In a high-pressure water swivel, pressure pushes the rotating spindle out of the fixed body with 6.6 kN. This nut holds it in, through a thrust bearing. z = 0 is the body's end face, which the nut tightens against; the body lies on the +z side.

- Body: M26x1 outside thread, 6.5 mm long from z = 0.
- Needle thrust bearing with its washers, 10 x 24 x 4 mm, between z = -6.5 and -2.5.
- The spindle's flange, 23.5 mm across, turns from z = -2.5 to -0.3.
- The spindle's 9.97 mm shaft leaves through the nut. An O-ring 10 x 1.5 at z = -8.25 must keep spray out of the bearing's grease.
- A drive cover stands 25 mm from the axis on one side.
- Taken off by hand tools at each seal change.
- 200 a year, for wet garnet surroundings.

The load path is short: bearing, floor, wall, thread. I turn the nut from 17-4PH hexagon bar, 28.575 mm across flats. A 1 1/8 inch spanner then fits along its whole length, and the corners, 16.5 mm from the axis, stay 8.5 mm clear of the cover.

The wall is thinnest at the thread's undercut, 26.4 mm across. The hexagon leaves 160 mm² there, so 6.6 kN gives 41 MPa. The wall is only 1.1 mm thick at the flats, but that is ample.

The bearing's seat is 24.2 mm, smaller than the thread. The step between them is the shoulder that meets the body's end, so tightening the nut never squeezes the bearing.

The floor is 3.5 mm thick and has a 10.4 mm hole for the shaft. It is just deep enough for the O-ring's groove, 12.4 mm across and 2 mm wide. The nut is 16.5 mm long in all.

CAD program (FreeCAD, mm):

```python
"""Wrist swivel nut."""

import math

import FreeCAD as App
import Part
from FreeCAD import Vector

SWIVEL_AF = 28.575
SWIVEL_M = 26
SWIVEL_THREAD = 6.5
NUT_FLOOR = 6.5
NUT_DOWN = 10
RELIEF_W = 1.5
RELIEF_OVER = 0.2
THRUST_SEAT = 24.2
NUT_WAY = 10.4
NUT_GROOVE = (12.4, 2)
NUT_SEAL = -(NUT_DOWN + NUT_FLOOR) / 2


def turned(*points):
    """A turned piece, given as (radius, height) points."""
    corners = [Vector(x, 0, z) for x, z in points]
    section = Part.Face(Part.makePolygon(corners + corners[:1]))
    return section.revolve(Vector(0, 0, 0), Vector(0, 0, 1), 360)


def hexagon(af, z0, z1):
    """A hexagon with its corners chamfered at both ends."""
    r, c = af / 2, 0.06 * af
    corner = r / math.cos(math.radians(30))
    points = [
        Vector(corner * math.cos(math.radians(a)), corner * math.sin(math.radians(a)), z0)
        for a in range(0, 360, 60)
    ]
    bar = Part.Face(Part.makePolygon(points + points[:1])).extrude(Vector(0, 0, z1 - z0))
    return bar.common(turned((0, z0), (0.97 * r, z0), (1.18 * r, z0 + c), (1.18 * r, z1 - c), (0.97 * r, z1), (0, z1)))


def groove_points(r, groove, z):
    """Points of a section, going down a bore of radius r: the groove of an O-ring that lies at z."""
    d, width = groove
    return (r, z + width / 2), (d / 2, z + width / 2), (d / 2, z - width / 2), (r, z - width / 2)


def nut_cavity():
    """In a swivel nut: M26x1, the shoulder that meets the body's end, the thrust bearing's seat and an O-ring's groove"""
    r = NUT_WAY / 2
    thread = SWIVEL_M / 2
    relief = thread + RELIEF_OVER
    seat = THRUST_SEAT / 2
    return turned(
        (0, SWIVEL_THREAD),
        (thread, SWIVEL_THREAD),
        (thread, RELIEF_W),
        (relief, RELIEF_W),
        (relief, 0),
        (seat, 0),
        (seat, -NUT_FLOOR),
        (r, -NUT_FLOOR),
        *groove_points(r, NUT_GROOVE, NUT_SEAL),
        (r, -NUT_DOWN),
        (0, -NUT_DOWN),
    )


nut = hexagon(SWIVEL_AF, -NUT_DOWN, SWIVEL_THREAD).cut(nut_cavity())

result = nut
Part.show(result)
```
